The body of a small aircraft is made of an upper and a lower plastic shell that meet edge to edge on a level seam. This part sits inside the seam, keeps the two edges in line and bridges them.

- Datum: x forward along the body, seam at z = 0.
- Free seam: x = 964 to 1122 mm, where a frame begins.
- Outer skin at the seam, from the centre plane: 115.1 mm at x = 965, 111.0 at 1050, 105.9 at 1121. The skin is 1.6 mm thick and leans in by about 0.5 mm in the first 10 mm above and below.
- Load: 1.5 kPa of air pressure on a wall about 110 mm high, and landing knocks.
- Outdoors, -15 to 40 °C.
- One on each side of the aircraft, preferably the same part: 300 a year.

The seam bends in plan and the wall leans, so the part has to follow a double curve. Printed in PA12 it does so without a forming tool, which suits 300 a year.

It is a strip 156 mm long and 1.5 mm thick, thin enough to give a little when the shells are pressed on. It follows the inside of the skin with 0.1 mm left for adhesive.

It laps each shell by 10 mm. Air pressure pulls with 0.0015 x 110 = 0.17 N per mm of seam, so the bond sees under 0.02 MPa; the width is there for alignment and knocks. The lower half mirrors the upper, so the strip turned over serves the other side. It stops 1 mm short of the frame.

The part in CadQuery (millimetres):

```python
"""Rear side strip."""

import math
import cadquery as cq

UPPER = 1
BODY = [(-25, 96, 94, 66, 9, 3.2), (150, 106, 103, 102, 9, 3.2), (200, 109, 106, 112, 9, 3.2), (300, 113, 111, 126, 5.5, 3), (600, 118, 117, 126, 2.8, 2.8),
        (850, 118, 115, 126, 2.5, 2.5), (1050, 111, 111, 121, 2.3, 2.3), (1170, 101, 106, 110, 2.2, 2.2), (1350, 74, 77, 79, 2.1, 2.1),
        (1480, 50, 53, 52, 2, 2), (1603, 21, 21, 21, 2, 2)]
TAIL_X = BODY[0][0]
BELLY = BODY[4][3]
CONE_X, NOSE_R, STATION = 1350, 21.6, 55
SHELL = 1.6
DRAFT = 1.5
RIM = 0.08
BOND = 0.1
STRIP_T = 1.5
STRIP_LAP = 10
SIDE_STRIPS = {"Rear side strip": (965, 1121), "Front side strip": (1127, 1329)}


def tan(angle):
    return math.tan(math.radians(angle))


def bisect(values, x):
    """How many of the rising values are not above x."""
    return sum(value <= x for value in values)


def body_row(x):
    """Half width, height, depth and fullness at x, on curves that never overshoot the rows; a ball ends the nose."""
    last_x, last_r = BODY[-1][:2]
    if x > last_x:
        radius = math.sqrt(max(NOSE_R ** 2 - (x - last_x + math.sqrt(NOSE_R ** 2 - last_r ** 2)) ** 2, 1))
        return [radius, radius, radius, 2, 2]
    k = min(max(bisect([row[0] for row in BODY], x) - 1, 0), len(BODY) - 2)
    rates = [[(v - u) / (b[0] - a[0]) for u, v in zip(a[1:], b[1:])] for a, b in zip(BODY, BODY[1:])]
    slopes = [rates[0], *([2 * p * q / (p + q) if p * q > 0 else 0 for p, q in zip(a, b)] for a, b in zip(rates, rates[1:])), rates[-1]]
    h = BODY[k + 1][0] - BODY[k][0]
    t = (x - BODY[k][0]) / h
    return [(1 + 2 * t) * (1 - t) ** 2 * a + t * (1 - t) ** 2 * h * p + t * t * (3 - 2 * t) * b + t * t * (t - 1) * h * q
            for a, b, p, q in zip(BODY[k][1:], BODY[k + 1][1:], slopes[k], slopes[k + 1])]


def arch(x, side, inset=0.0, rim=0.0, count=16):
    """The outline across the back or the belly at x, inset under the skin."""
    (w, up, down, back, belly), ahead = body_row(x), body_row(x + 1)
    h, rise, n = (up, ahead[1] - up, back) if side == UPPER else (down, ahead[2] - down, belly)
    fine, lean = [], tan(DRAFT) * min((BODY[-1][0] - min(x, BODY[-1][0])) / 200, 1)
    for k in range(401):
        c, s = math.cos(k * math.pi / 400), math.sin(k * math.pi / 400) ** (2 / n) if 0 < k < 400 else 0
        fine.append(complex((w - lean * h * s) * math.copysign(abs(c) ** (2 / n), c), h * s))
    run = [0]
    for a, b in zip(fine, fine[1:]):
        run.append(run[-1] + abs(b - a))
    edge = w - inset * math.hypot(1, ahead[0] - w)
    points = [cq.Vector(x, edge, side * rim)]
    for k in range(1, count):
        s = run[-1] * k / count
        i = bisect(run, s) - 1
        way = (fine[i + 1] - fine[i]) / (run[i + 1] - run[i])
        p = fine[i] + way * (s - run[i]) + 1j * way * inset * math.hypot(1, (ahead[0] - w) * way.imag ** 2 + rise * way.real ** 2)
        points.append(cq.Vector(x, p.real, side * p.imag))
    points.append(cq.Vector(x, -edge, side * rim))
    ends = [cq.Vector(0, -lean, way * side).normalized() * (run[-1] / count) for way in (1, -1)]
    return cq.Edge.makeSpline(points, tangents=ends, parameters=list(range(count + 1)), scale=False)


def half_wire(curve, side, past):
    """The wire of half an outline and a line that lies past its chord."""
    a, b = curve.startPoint(), curve.endPoint()
    drop = cq.Vector(0, 0, side * past)
    corners = [b, b - drop, a - drop, a]
    return cq.Wire.assembleEdges([curve, *(cq.Edge.makeLine(p, q) for p, q in zip(corners, corners[1:]))])


def steps(start, end, count):
    return [start + (end - start) * k / count for k in range(count + 1)]


def hull(side, inset, past):
    """Half the body as a solid; it runs on by a station at both ends, and by past beyond the parting."""
    return cq.Solid.makeLoft([half_wire(arch(x, side, inset, RIM), side, past) for x in steps(TAIL_X - STATION, CONE_X + STATION, 27)])


name = "Rear side strip"

rear, front = SIDE_STRIPS[name]
outside, room = hull(UPPER, SHELL + BOND, 1), hull(UPPER, SHELL + BOND + STRIP_T, 2)

result = (
    cq.Workplane("XY", origin=(rear, 0, 0))
    .box(front - rear, BELLY, STRIP_LAP, centered=False)
    .intersect(outside)
    .cut(room)
    .mirror("XY", union=True)
)
```
